Fluids spilt on an X-ray table must not reach the two long guide rails in its frame. The top floats lengthwise over the frame on a sled. Design the roof over one rail. Zero height is the upper face of the frame's side beam; x is measured from the table's middle.

- Side beam: flat from x = 241 to 286, 1,664 mm long.
- Sled: a plate 400 mm long, which lies under the roof from x = 110 or less and reaches out to x = 214, with its upper face at −2.5 mm. Between the pads a notch 12 mm wide is cut through it out to x = 174, for a 4 mm cable that leads down to a guide block.
- Two pads between sled and top, one at each end of the sled: 120 mm long, 4 mm thick, out to x = 150.
- Table top: underside at +1.5 mm, flat out to x = 207, then rounded upward to its edge at x = 225. Sled and top run along the roof again and again.
- Rail and guide blocks: x = 166 to 214, below the sled.
- Drain tray: its rim stands at x = 158 to 160, with its top at −16 mm. What runs off must fall inside it.
- Blood, saline, contrast agent and disinfectant.
- Two per table, 300 a year.

The only way in from the side is the 4 mm slot between sled and top, so the roof is a thin lip held along its outer edge. It is 2 mm thick and lies at mid-slot, with 1 mm free above and below.

From the beam it steps down 1.6 mm between x = 235 and 215, just outside the sled's edge. It ends at x = 152, 6 mm inside the tray's rim and 2 mm short of the pads, so drops fall into the tray wherever the sled is not below. Along the sled's 400 mm they land on its plate instead, 1 mm below the lip, and on a bare plate can creep back under the lip to the rail: there the lip alone misses the need. So the sled's designer is asked for a strip 1 mm high, bonded on from x = 154 to 162 along the sled's whole length. Its top lies at −1.5 mm, level with the lip's underside, so the lip slides on it and covers it. The strip keeps the drops on the tray's side, where what runs off the sled falls inside the rim. The same designer is asked to have the notch filled flush with sealant round its cable from x = 154 to 174, or drops run down the cable to the guide block. Strip and sealant are the sled's, so the model shows the lip alone. The sled still lacks both, and must get them before the lip is made. A wet test must show that nothing creeps past strip or sealant. Its outer part lies on the beam out to x = 270 and is bonded there, on 29 mm of flat.

TPU is soft enough to yield where the sled passes under it. Between passes the free part sags under its own weight, which gives the fluid its fall. Wear at the sled's edge and on the strip is to be tested.

The section is constant, so it is extruded and cut to 1,663 mm.

CAD program (build123d, mm):

```python
"""Deck lip."""

from build123d import *

SEAM = 0.5
BOND = 0.1
GROUND_SEAT = 0.5
LOW_GUIDE_25 = (23, 22, 48, 84, 36, 35, 6, 60, 9)
TOP_Z = 930
TOP_T = 45
SLED_T = 12
SLED_PAD = (300, 120, 4)  # two of them lift the top off the sled, so that the lips pass between
SLED_Z = TOP_Z - TOP_T - SLED_PAD[2] - SLED_T
SADDLE_Y = (-700, 964)
SADDLE_BEAM = (65, 50, 5)
SADDLE_TOP = SLED_Z - LOW_GUIDE_25[4] + GROUND_SEAT
LIP_X = (152, 270)
LIP_T = 2
LIP_KNEE = (215, 235)


def outline(corners, inset=0):
    """A face through corners (x, y, corner radius, radius of the side that follows), counter-clockwise; a positive side is hollow."""
    with BuildSketch() as face:
        with BuildLine():
            for a, b in zip(corners, [*corners[1:], corners[0]]):
                RadiusArc(a[:2], b[:2], a[3]) if len(a) > 3 else Line(a[:2], b[:2])
        make_face()
        for corner in corners:
            if len(corner) > 2 and corner[2]:
                fillet(face.vertices().sort_by_distance((*corner[:2], 0))[0], corner[2])
        if inset:
            offset(amount=-inset)
    return upward(face.sketch)


def upward(sketch):
    face = sketch.faces()[0]
    return face if face.normal_at().Z > 0 else -face


def lip_section():
    """The extrusion (outward, up from the beam): it is bonded on the beam, and steps down to pass between the sled and the top. It is to slide on a strip 1 high, which the sled still lacks."""
    low = SLED_Z + SLED_T + (SLED_PAD[2] - LIP_T) / 2 - SADDLE_TOP - SADDLE_BEAM[1]
    under = [(LIP_X[0], low), (LIP_KNEE[0], low), (LIP_KNEE[1], BOND), (LIP_X[1], BOND)]
    return outline(under + [(x, y + LIP_T) for x, y in under[::-1]])


with BuildPart() as part:
    extrude(lip_section(), (SADDLE_Y[1] - SADDLE_Y[0]) / 2 - SEAM, both=True)

result = part.part
```
